Please design the right wall of an open box frame that hangs on a tank by hinged magnet rails. Coordinates are (depth, height) in mm; depth runs back from the frame's front datum, height from mid-frame.

- Hinges: M4 at depth 47.5, heights ±59 and ±78. Together they pull up to 420 N along the depth.
- The rail's back must land on this wall's front edge at depth 24, up to height 122.
- Rail stops, 3 thick, cross the front edge at heights ±97 and seat at depth 36.5.
- Crossbars meet it at (61, ±112.5), the two inner plates at depths 146.5 and 179.5, heights −8 and 76. Each joint has an M4 screw and two tabs 5.5 × 3, 8.25 either side along the plate.
- Threaded posts with 6.9 spigots at (61, ±68.5).
- Brace: M3 at (170, −55) and (170, −73).
- A 4 mm lead comes in at (73, 7) and is tied down at (108, 7) on a 10 mm pad.

Thirty a year.

The hinges pull in the wall's own plane, so 3 mm sheet is enough, and the wall can be mostly windows. I choose 7075-T6, routed and anodised, because the front edge takes the rail's landings.

That edge runs straight at depth 24 from −122 to 122. Behind the crossbars the outline steps in. The rail stops are halved in: an open notch 12.5 mm deep and 3.2 mm wide receives each one, to be glued.

Each plate joint is a 4.3 mm hole between two slots of 5.7 × 3.2 mm. The tabs carry shear and the screw only clamps. Holes of 7 mm leave 0.1 mm for bonding the posts' spigots.

The front window lets the rail's lead in. A 10 mm bar left between two windows at height 7 gives its tie a place to stick. Window corners have a 3 mm radius, which eases the stress and suits the cutter.

CAD program (CadQuery, mm):

```python
"""Right side plate."""

import cadquery as cq

PLATE = 3
SLOT = PLATE + 0.2
RELIEF_R, RELIEF_IN = 1.1, 0.7  # corner reliefs for a 2 mm router bit
CLEAR = {2: 2.3, 2.2: 2.5, 3: 3.3, 4: 4.3}
HINGE_DEPTH = 28.5
HINGE_Y = 68.5
HINGE_HOLE_X, HINGE_HOLE_PITCH = 19, 19
SIDE_FRONT = 24
SIDE_REAR = 187
SIDE_Y = 122
SIDE_TOP = 98
CROSS_Y = 111
CROSS_DEPTH = 61
POST_AT = 68.5
POST_SPIGOT = 7
TAB_AT = 8.25
TAB_W = 5.5
STOP_Y = 97
STOP_LAP = 8
BASE_DEPTH, PLATE_GAP = 145, 30
REAR_DEPTH = BASE_DEPTH + PLATE + PLATE_GAP
JOINT_HIGH, JOINT_LOW = 76, -8
BRACE_FOOT_Y = (-73, -55)
BRACE_FOOT_DEPTH = 170


def mortise(length, width):
    """A square-ended slot with relieved corners."""
    sketch = (
        cq.Sketch()
        .rect(length, width)
        .rarray(length - 2 * RELIEF_IN, width - 2 * RELIEF_IN, 2, 2)
        .circle(RELIEF_R)
        .reset()
        .clean()
    )
    return cq.Workplane("XY").placeSketch(sketch).extrude(PLATE)


def joint_holes():
    """The screw hole and two tab slots of one plate joint, in a row along X."""
    slot = mortise(TAB_W + 0.2, SLOT)
    return (
        cq.Workplane("XY")
        .circle(CLEAR[4] / 2)
        .extrude(PLATE)
        .union(slot.translate((-TAB_AT, 0, 0)))
        .union(slot.translate((TAB_AT, 0, 0)))
    )


HINGE_HOLES = [s * HINGE_Y + t * HINGE_HOLE_PITCH / 2 for s in (-1, 1) for t in (-1, 1)]

# X is the depth.
front = [(78, -SIDE_Y), (SIDE_FRONT, -SIDE_Y), (SIDE_FRONT, SIDE_Y), (78, SIDE_Y), (122, SIDE_TOP), (SIDE_REAR, SIDE_TOP)]
rear_corners = [(SIDE_REAR, -86), (130, -86)]
plate = (
    cq.Workplane("XY")
    .polyline(front + rear_corners)
    .close()
    .extrude(PLATE)
    .edges("|Z and (not <X)")
    .fillet(5)
    .edges("|Z and <X")
    .fillet(2)
)

corner_windows = [
    [(69, 66), (86, 66), (86, 110), (78, 114), (75, 104), (62, 103), (62, 82), (69, 77)],
    [(29, 103), (46, 103), (46, 117), (29, 117)],
    [(32, 55), (41, 55), (41, 87), (32, 87)],
]
pairs = [[(x, s * y) for x, y in window] for window in corner_windows for s in (-1, 1)]
windows = [
    [(30, -46), (60, -60), (85, -60), (85, 60), (60, 60), (30, 46)],
    [(92, -106), (128, -81), (163, -81), (163, -46), (182, -46), (182, -25), (139, -25), (139, 2), (92, 2)],
    [(92, 12), (182, 12), (182, 58), (139, 58), (139, 92), (121, 92), (92, 107)],
    [(153, 63), (173, 63), (173, 93), (153, 93)],
    [(153, -20), (173, -20), (173, 7), (153, 7)],
]
for window in pairs + windows:
    plate = plate.cut(cq.Workplane("XY").polyline(window).close().extrude(PLATE).edges("|Z").fillet(3))

stop_slot = mortise(20, SLOT)
cross_joint = joint_holes()
for s in (-1, 1):
    plate = plate.cut(stop_slot.translate((HINGE_DEPTH + STOP_LAP - 10, s * STOP_Y, 0)))
    plate = plate.cut(cross_joint.translate((CROSS_DEPTH, s * (CROSS_Y + PLATE / 2), 0)))

upright_joint = cross_joint.rotate((0, 0, 0), (0, 0, 1), 90)
for depth in (BASE_DEPTH, REAR_DEPTH):
    for y in (JOINT_LOW, JOINT_HIGH):
        plate = plate.cut(upright_joint.translate((depth + PLATE / 2, y, 0)))

result = (
    plate
    .pushPoints([(CROSS_DEPTH, -POST_AT), (CROSS_DEPTH, POST_AT)])
    .circle(POST_SPIGOT / 2)
    .cutThruAll()
    .pushPoints([(HINGE_DEPTH + HINGE_HOLE_X, y) for y in HINGE_HOLES])
    .circle(CLEAR[4] / 2)
    .cutThruAll()
    .pushPoints([(BRACE_FOOT_DEPTH, y) for y in BRACE_FOOT_Y])
    .circle(CLEAR[3] / 2)
    .cutThruAll()
)
```
